Cooling air reaches an engine's fan through a sheet-metal duct, and this piece is the duct's inner wall, fixed to the flat face of the fan housing. Places are given from the crankshaft's axis, on which the fan's round intake lies: it is 220 mm across and stands 50 mm out of that face. The duct's skin is 1.5 mm thick; it runs round the intake at an outside radius of 120 mm and then straight, on a tangent each side, to two points: 225 mm ahead and 132 above, and 65 ahead and 252 above. There a mesh screen, which lifts off, takes over: its inner wall ends on the straight line between the two points, and the duct stops 1.5 mm short of them. M6 threads in the housing lie 147 ahead and 26 below, 140 behind and 26 below, and 5 behind and 202 above. The fixings must be reachable with the duct complete. The load is the duct's own weight, part of the weight of the screen, which is screwed to the duct's outer wall, and engine vibration. Quantity: 300 yearly.

A flat wall on a flat face needs no forming. I laser-cut it from 2 mm DC01 and weld the duct's skin to its rim.

The opening is 223 mm, which leaves 1.5 mm all round the intake. Between it and the outer edge a ring of 8.5 mm remains, enough to carry the weld.

All three threads lie outside the duct's outline. The plate therefore reaches out to each with an arm 26 mm wide, ending in a round lobe with a 6.6 mm hole. The screws stay outside the air path and can be turned with the duct in place. About 10 mm of steel surrounds each hole. The arms start inside the outline and run into the wall, so vibration does not meet a narrow neck at the joint.

The part in FreeCAD (millimetres):

```python
"""Screen back. The duct's inner wall, which lies on the fan housing at x = 0.

y points to the rear and z up; the crankshaft's axis is at CRANK, not at the origin.
"""

import FreeCAD as App
import Part
from FreeCAD import Vector
from math import atan2, copysign, cos, dist, pi, sin, sqrt

X = Vector(1, 0, 0)
CLEAR = {3: 3.2, 4: 4.5, 5: 5.5, 6: 6.6, 8: 9, 10: 11, 12: 13.5, 16: 17.5}
CRANK = (785, 348)
SCREEN_T = 1.5
SCREEN_SIDE_T = 2
FAN_D = 220
DUCT_R = 120
SCREEN = [(720, 600), (720, 806), (580, 806), (470, 705), (470, 615), (560, 480)]
SCREEN_BOLTS = [(638, 322), (925, 322), (790, 550)]  # into the fan housing


def wraps(circles):
    """For a band that runs anticlockwise round circles (u, v, r): the angles at which it meets and leaves each. A circle with a negative r presses on its back."""
    leaves = []
    for a, b in zip(circles, [*circles[1:], circles[0]]):
        lean = (a[2] - b[2]) / dist(a[:2], b[:2])
        leaves.append(atan2(b[1] - a[1], b[0] - a[0]) - atan2(sqrt(1 - lean * lean), lean))
    return [(leaves[k - 1], leaves[k - 1] + (leaves[k] - leaves[k - 1]) % copysign(2 * pi, circles[k][2])) for k in range(len(circles))]


def holes(points, d):
    return [Part.makeCylinder(d / 2, SCREEN_SIDE_T, Vector(0, *point), X) for point in points]


DUCT_MEETS, DUCT_LEAVES = wraps([(*SCREEN[-1], 0), (*CRANK, DUCT_R), (*SCREEN[0], 0)])[1]


def duct_line(short=0):
    """From the screen's front foot round the fan to its rear one."""
    def out(angle):
        return Vector(0, cos(angle), sin(angle))

    arc = [Vector(0, *CRANK) + out(angle) * DUCT_R for angle in (DUCT_MEETS, (DUCT_MEETS + DUCT_LEAVES) / 2, DUCT_LEAVES)]
    start = Vector(0, *SCREEN[-1]) + X.cross(out(DUCT_MEETS)) * short
    end = Vector(0, *SCREEN[0]) - X.cross(out(DUCT_LEAVES)) * short
    return [Part.LineSegment(start, arc[0]), Part.Arc(*arc), Part.LineSegment(arc[2], end)]


def plate_of(curves):
    """A plate inside the curves, closed by a line from the last one's end to the first one's start."""
    closing = Part.LineSegment(curves[-1].EndPoint, curves[0].StartPoint)
    wire = Part.Wire([curve.toShape() for curve in [*curves, closing]])
    return Part.Face(wire).extrude(X * SCREEN_SIDE_T)


def arm(bolt, width):
    """From the crankshaft's axis to a round end about the bolt."""
    root, tip = Vector(0, *CRANK), Vector(0, *bolt)
    along = (tip - root).normalize() * (width / 2)
    side = X.cross(along)
    return plate_of([
        Part.LineSegment(root - side, tip - side),
        Part.Arc(tip - side, tip + along, tip + side),
        Part.LineSegment(tip + side, root + side),
    ])


plate = plate_of(duct_line(SCREEN_T))
plate = plate.fuse([arm(bolt, 26) for bolt in SCREEN_BOLTS])
plate = plate.cut(holes(SCREEN_BOLTS, CLEAR[6]) + holes([CRANK], FAN_D + 3))

result = plate.removeSplitter()
Part.show(result)
```
